Each sputtering cathode has a copper backing plate with a water channel milled into its back. Your part closes that channel and takes the two hose fittings.

Datum: the backing plate's back face, on its axis. The plate has a pocket 154 mm across and 3 mm deep. In the pocket's floor runs the channel, 7 mm wide, in rings out to a radius of 71.5 mm. Water enters at y = -42 mm and leaves at y = +42 mm, at up to 4 bar.

The fittings have an M12 x 1.5 thread, 9 mm long, which must not reach into the channel. From 1.5 mm above the datum stand the magnets: a disc 60 mm across and a ring 130 mm inside, both 16 mm high. The fittings rise between them.

This side is in air; a leak would wet the magnets. Four cathodes per machine make 100 a year.

The lid has to be tight for good, so it is brazed into its pocket. I make it of copper like the plate, and the two expand alike in the furnace. At 153.7 mm across, it leaves 0.15 mm all round for the braze. Outside the last ring of channel, 5.5 mm of floor remain as a joint.

It is 3 mm thick and fills the pocket flush, below the magnets. Over a 7 mm channel, 4 bar bend it with only 0.4 x (7/3)² / 2 = 1.1 MPa.

Three millimetres would hold just two turns of an M12 x 1.5 thread. So two bosses rise 7 mm and make the thread 10 mm long; the fitting ends 1 mm short of the channel. They are 20 mm across, which leaves 4 mm of wall round the thread and 2 mm of air to the centre magnet.

Lid and bosses are milled from one 10 mm plate, which saves two more brazed joints.

The model, in OpenSCAD:

```openscad
// Cooling lid. Brazed into the backing plate, over its channel.

$fn = 192;

COOLING_RINGS = [29, 42, 55, 68];
COOLING_LID_D = 154;
COOLING_LID_T = 3;
WATER_BOSS_H = 7;
WATER_PORTS = [[0, -COOLING_RINGS[1]], [0, COOLING_RINGS[1]]];
eps = 0.01;

// A cylinder of diameter d from z = a to z = b, at each spot.
module rod(d, a, b, at = [[0, 0]]) {
    for (spot = at)
        translate([spot[0], spot[1], a])
            cylinder(d = d, h = b - a);
}

difference() {
    union() {
        rod(COOLING_LID_D - 0.3, -COOLING_LID_T, 0);
        // The bosses reach into the lid, so that they fuse with it.
        rod(20, -COOLING_LID_T / 2, WATER_BOSS_H, WATER_PORTS);
    }
    rod(12, -COOLING_LID_T - eps, WATER_BOSS_H + eps, WATER_PORTS);
}
```
